Between a tap-off unit's contacts and the trunking, this piece closes the contact well, seats on the casing and holds four floating contacts against 20 N each. From the middle of the contact row on the well's floor (x along the trunking), the contacts stand at y = ±7.5 and ±22.5 and reach 24.2 mm high, with M4 nuts at x = −12.5; 1.4 mm ridges 10.4 mm high part them; the casing's face is at height 13.5, and its openings, 25 mm deep, are 30 mm wide up to y = 39 for the contacts and 12.5 mm wide for an 8 mm earth strip at (−14.5, −34), whose shutter must be freed 5 mm before they arrive. The well spans x = −40.3 to 28.5 and y = ±42.3, a cover screw passes at (−32.5, −36), and screws may go at (8.5, ±36.5) and (−34, 0); make 20,000 a year, with 8 mm creepage between poles.

Flame-retardant PA6-GF30 suits a piece that touches live metal, and all openings lie along one pull, so the mould needs no slide.

- A bead 1.1 mm wide and 0.8 mm high runs unbroken round the contacts and meets the casing. Three studs prop the middle of the face.
- Slots of 7.7 × 8.4 mm let the contacts through with 0.35 mm of clearance at each side along the trunking. A fork over each toe and a hexagonal nut pocket over each tail trap them.
- Grooves lap over the ridges and lengthen the surface path between poles. The middle groove has no added play and locates the plate.
- The tongue beside the earth strip is 11.8 mm wide and ends at height 34, almost 10 mm ahead of the contacts, so it frees the shutter first. It stands at one end only and keys the unit.
- At the other end a channel rises to height 28 mm and guards the contact tips.

The model, in CadQuery:

```python
"""Contact plate.

The middle of the contact row, from which the brief measures, lies here at x = -19.5; y and z are the brief's.
"""

import math

import cadquery as cq

FACE_Z = 13.5
WALL, RIB, PLAY, END_PLAY = 2, 1.4, 0.3, 0.2
DRAFT, FINE = 1, 0.6  # degrees: walls; ribs and bores
FAR = 90  # beyond every piece
DECK_Z = 9
COVER_SCREWS = [(-52, -36), (52, 36)]
HEAD_BORE = 7.8
CLEAR_D = 4.5
PILOT_D = 3.4
BOSS_D = 8.8
SMALL_D = 2.5
SMALL_HEAD = 4.4
NUT_AF, NUT_H, NUT_BOSS = 7, 3.2, 11.6
PITCH, JAW_X = 15, -19.5
POLES = {"L1": 1.5 * PITCH, "L2": 0.5 * PITCH, "L3": -0.5 * PITCH, "N": -1.5 * PITCH}
BARRIERS = [n * PITCH for n in range(-2, 3)]
SPINE_X = -25
JAW_T = 1
JAW_W = 7
TAIL_X = -32
NECK_W = 6
TOE_L = 3.5
FLOAT = 0.35
LIFT = 0.1
EARTH_X = -34
EARTH_W = 8
EARTH_SLOT_Y = (-37.9, -32)
BEAD_W, BEAD_H = 1.1, 0.8
PLATE_X, PLATE_Y, PLATE_R, PLATE_Z = (-59.5, -3), 42, 6.5, FACE_Z - BEAD_H
UNDER_Z = PLATE_Z - WALL
JAW_SLOT = (JAW_W + 2 * FLOAT, 8.4)
TONGUE_W, TONGUE_Y, TONGUE_Z, CHANNEL_Z = 11.8, (-36, -30), 34, 31.5
NOSE = (1.7, 4.5)  # the tongue's lead-in
PEG_X, PEG_W, PEG_POCKET = -38, 2.4, 4.6
SOCKET, SOCKET_D = (-49, 36.5), 5
KEY_SLOT = (-57.4, -54.6, -26, -18)
RECESS = [(-57, 24), (-52, 24), (-47, 19), (-47, -10), (-43.5, -14), (-48, -17), (-53.5, -16.5), (-57, -10)]
RECESS_DEPTH = 0.6
GUARD_X, GUARD_Y, GUARD_Z = (-34, -7.5), (33.5, 38), 28
CENTRE_SCREW = (-53.5, 0)
PLATE_SCREWS = [(-11, -36.5), (-11, 36.5)]


def rectangle(x0, x1, y0, y1):
    """A rectangle between its edges."""
    return cq.Workplane("XY").moveTo((x0 + x1) / 2, (y0 + y1) / 2).rect(abs(x1 - x0), abs(y1 - y0))


def draw(outline, start, end, draft=DRAFT):
    """Extrudes an outline so that it narrows from the level start to the level end."""
    solid = outline.extrude(abs(end - start), taper=draft)
    if end < start:
        solid = solid.mirror("XY")
    return solid.translate((0, 0, start))


def block(x0, x1, y0, y1, start, end, draft=DRAFT):
    """A drafted block or pocket."""
    return draw(rectangle(x0, x1, y0, y1), start, end, draft)


def boss(places, d, start, end, draft=FINE):
    """Drafted round bosses or holes."""
    return draw(cq.Workplane("XY").pushPoints(places).circle(d / 2), start, end, draft)


def plate_outline(inset):
    x0, x1 = PLATE_X[0] + inset, PLATE_X[1] - inset
    outline = (
        cq.Sketch()
        .push([((x0 + x1) / 2, 0)])
        .rect(x1 - x0, 2 * (PLATE_Y - inset))
        .reset()
        .vertices("<X")
        .fillet(PLATE_R - inset)
        .reset()
    )
    return cq.Workplane("XY").placeSketch(outline)


x0, x1 = PLATE_X
tails = [(TAIL_X, y) for y in POLES.values()]

# The bead seats on the casing all round the jaws, and the skirt closes the well
plate = draw(plate_outline(0), DECK_Z, FACE_Z)
plate = plate.cut(draw(plate_outline(BEAD_W), FACE_Z, PLATE_Z))
recess = (
    cq.Workplane("XY", origin=(0, 0, PLATE_Z - RECESS_DEPTH))
    .polyline(RECESS)
    .close()
    .extrude(RECESS_DEPTH)
    .edges("|Z")
    .fillet(2)
)
plate = plate.cut(recess)
plate = plate.cut(draw(plate_outline(WALL), DECK_Z, UNDER_Z))

# A shallow channel at the far end of the row stands taller than the jaws, and guards them
plate = plate.union(block(*GUARD_X, GUARD_Y[1] - WALL, GUARD_Y[1], PLATE_Z, GUARD_Z, FINE))
for x, side in zip(GUARD_X, (1, -1)):
    plate = plate.union(block(x, x + side * WALL, *GUARD_Y, PLATE_Z, GUARD_Z, FINE))

# Three studs, each in a square pocket, prop the middle of the face on the casing
for y in BARRIERS[1:-1]:
    a, b = PEG_POCKET / 2, PEG_W / 2
    plate = plate.cut(block(PEG_X - a, PEG_X + a, y - a, y + a, PLATE_Z, PLATE_Z - 1))
    plate = plate.union(block(PEG_X - b, PEG_X + b, y - b, y + b, PLATE_Z - 1, FACE_Z, 5))

# The tongue keys the unit and guards the earth contact; its nose leads in, and frees the shutter ahead of the jaws
half, (lead, rise) = TONGUE_W / 2, NOSE
plate = plate.union(block(EARTH_X - half, EARTH_X + half, *TONGUE_Y, PLATE_Z, TONGUE_Z, FINE))
plate = plate.cut(block(EARTH_X - half, EARTH_X + half, -FAR, EARTH_SLOT_Y[1] + PLAY, TONGUE_Z, CHANNEL_Z))
nose = (
    cq.Workplane("XZ", origin=(EARTH_X, 0, TONGUE_Z))
    .polyline([(half, 0), (half - lead, 0), (half, -rise)])
    .close()
    .polyline([(-half, 0), (-half, -rise), (lead - half, 0)])
    .close()
    .extrude(FAR)
)
plate = plate.cut(nose)
# The earth slot widens upwards from its size at the underside
flare = (TONGUE_Z - UNDER_Z) * math.tan(math.radians(FINE))
half = EARTH_W / 2 + PLAY + flare
plate = plate.cut(
    block(
        EARTH_X - half, EARTH_X + half, EARTH_SLOT_Y[0] - flare, EARTH_SLOT_Y[1] + flare, TONGUE_Z, UNDER_Z, FINE
    )
)

# Grooves lap the base's ridges, for 8 mm of creepage; the middle one locates the plate
for y in BARRIERS[1:-1]:
    half = RIB / 2 + (END_PLAY if y else 0)
    plate = plate.union(block(SPINE_X, x1 - 1, y - half - 1, y + half + 1, UNDER_Z, DECK_Z))
    plate = plate.cut(block(SPINE_X - 1, x1 - WALL, y - half, y + half, DECK_Z, UNDER_Z))

# Each jaw floats, trapped by a fork over its toe and by the pocket of its nut
x, half = JAW_X + JAW_W / 2 + TOE_L, NECK_W / 2 + FLOAT
for y in POLES.values():
    plate = plate.union(block(x - WALL, x, y - half - 1.1, y + half + 1.1, UNDER_Z, END_PLAY, FINE))
    plate = plate.cut(block(x - WALL, x, y - half, y + half, 0, JAW_T + LIFT))
plate = plate.union(boss(tails, NUT_BOSS, UNDER_Z, JAW_T + LIFT, DRAFT))
plate = plate.cut(boss(tails, NUT_AF - 1, JAW_T, UNDER_Z))
pockets = cq.Workplane("XY").pushPoints(tails).polygon(6, (NUT_AF + END_PLAY) / math.cos(math.pi / 6))
plate = plate.cut(draw(pockets, JAW_T, JAW_T + NUT_H + END_PLAY, FINE))

# The end wall and the screw bosses stand on the floor of the well
plate = plate.union(block(x1 - WALL, x1, -PLATE_Y, PLATE_Y, DECK_Z, 0))
plate = plate.union(boss([SOCKET, COVER_SCREWS[0], *PLATE_SCREWS], BOSS_D, UNDER_Z, 0, DRAFT))
plate = plate.cut(boss(PLATE_SCREWS, PILOT_D, 0, UNDER_Z))
plate = plate.cut(boss([SOCKET], SOCKET_D, 0, UNDER_Z))
plate = plate.cut(boss([SOCKET], SOCKET_D, PLATE_Z, UNDER_Z))

# Two screw heads lie sunk, each on a pad
for at, head, hole in ((COVER_SCREWS[0], HEAD_BORE, CLEAR_D), (CENTRE_SCREW, SMALL_HEAD + 0.8, SMALL_D + 0.5)):
    plate = plate.union(boss([at], head + 3.8, UNDER_Z, DECK_Z))
    plate = plate.cut(boss([at], hole + END_PLAY, 0, UNDER_Z))
    plate = plate.cut(boss([at], head, UNDER_Z, PLATE_Z, 0))

plate = plate.cut(block(*KEY_SLOT, UNDER_Z, PLATE_Z, 0))
jaw_slots = (
    cq.Workplane("XY", origin=(0, 0, UNDER_Z))
    .pushPoints([(JAW_X, y) for y in POLES.values()])
    .rect(*JAW_SLOT)
    .extrude(WALL)
)
plate = plate.cut(jaw_slots)

result = plate
```
